Please design the cage that lifts and clamps a line wire in our surge protector's terminals. Heights are from the underside of a fixed brass tongue, 4.8 mm wide and 1.5 mm thick, which passes through the cage.

An M4 × 0.7 screw stands on the tongue at the pocket's centre and draws the cage up. Its first 1.2 mm is unthreaded and its head begins 12.5 mm up. At 1.2 Nm it pulls about 1,500 N.

Wires of 2.5 to 10 mm², up to 5 mm across, come in over a sill 5.2 mm below the tongue. None may slip beneath a raised cage.

The pocket is 6.9 mm wide and 8.2 mm long, and stops the cage turning. A 1.2 mm rib across its middle carries the lowered cage 7.3 mm below the tongue; beside the rib there is 9.7 mm more depth.

Cabinet air is −40 to 85 °C. Quantity: 400,000 a year.

Width decides this part. A 5.2 mm opening for the wire in a 6.9 mm pocket leaves side walls of only 0.8 mm. Folded from strip that thin, the cage would give the screw about one turn of thread.

Metal injection moulding lets the thickness vary round a closed ring. The roof is 4 mm thick and tapped through, 5.7 turns; round a 5 mm wire, (4 + 0.4 − 1.2)/0.7 = 4.6 of them are engaged.

The floor is about 1.8 mm thick at its ends and 8 mm long. Taken as a beam resting on the side walls, it sees 1,500 × 6/4 = 2,250 Nmm, or 2,250/4.3 = 520 MPa. That calls for hardened alloy steel, zinc plated against rust.

The floor steps up to a crest 0.3 mm high, whose edges bite the wire. The crest can rise almost to the tongue, so thin wires are held too.

Raised that far, the cage would leave a 3 mm gap above the sill. An apron at the front closes it, ending 0.15 mm below the sill.

The part in OpenSCAD (millimetres):

```openscad
// Line cage.

$fn = 96;

DRAFT = 0.5;
PLAY = 0.2;
CAGE_LENGTH = 8;
ROOF = 4;
APRON_T = 0.8;
CREST = 0.3;
FLOOR_STEPS = [[0.8, 0], [2.2, CREST / 2], [CAGE_LENGTH / 2, CREST]];  // depth from the mouth, and rise

wall = 0.8;
floor_t = 1.8;
width = 5.2;
opening = 5.5;
apron = 5;
bar = 1.5;
thread = 4;
edge = 0.4;  // chamfer along the ring's outer corners

underside = opening + bar + PLAY;
roof_top = underside + ROOF;

eps = 0.01;
skin = 0.001;  // thickness of the end sections of a drafted block

// A convex section, extruded with draft
module drafted(height, draft = DRAFT) {
    hull() {
        linear_extrude(skin) children();
        translate([0, 0, height - skin])
            linear_extrude(skin)
                offset(delta = -height * tan(draft)) children();
    }
}

module ring() {
    w = width + 2 * wall;
    h = roof_top + floor_t;
    translate([0, (roof_top - floor_t) / 2])
        hull() {
            square([w - 2 * edge, h], center = true);
            square([w, h - 2 * edge], center = true);
        }
}

// The way through the cage, which narrows from both mouths to the middle
module passage() {
    slope = tan(DRAFT);
    half = CAGE_LENGTH / 2;
    end = half + eps;

    // Floor from one mouth to the middle, as [y, z]
    steps = [
        for (i = [0 : len(FLOOR_STEPS) - 1])
            for (depth = [i == 0 ? -eps : FLOOR_STEPS[i - 1][0], FLOOR_STEPS[i][0]])
                [depth - half, FLOOR_STEPS[i][1] + depth * slope]
    ];
    side = concat(
        steps,
        [for (i = [len(steps) - 2 : -1 : 0]) [-steps[i][0], steps[i][1]]],
        [[end, underside + eps * slope],
         [0, underside - half * slope],
         [-end, underside + eps * slope]]
    );

    mouth_x = width / 2 + eps * slope;
    middle_x = width / 2 - half * slope;

    intersection() {
        rotate([90, 0, 90])
            linear_extrude(width + 2, center = true)
                polygon(side);
        translate([0, 0, -1])
            linear_extrude(underside + 2)
                polygon([
                    [-mouth_x, -end], [mouth_x, -end], [middle_x, 0],
                    [mouth_x, end], [-mouth_x, end], [-middle_x, 0]
                ]);
    }
}

// A solid ring; z = 0 is its floor, whose steps bite the wire; as it rises its apron keeps wires from going under it
module cage_blank() {
    difference() {
        translate([0, CAGE_LENGTH / 2, 0])
            rotate([90, 0, 0]) {
                drafted(CAGE_LENGTH, DRAFT / 2) ring();
                drafted(APRON_T)
                    translate([-width / 2, -apron])
                        square([width, apron - 1]);
            }
        passage();
    }
}

// Its roof is tapped through
difference() {
    cage_blank();
    translate([0, 0, underside - 1])
        cylinder(d = thread, h = ROOF + 1 + eps);
}
```
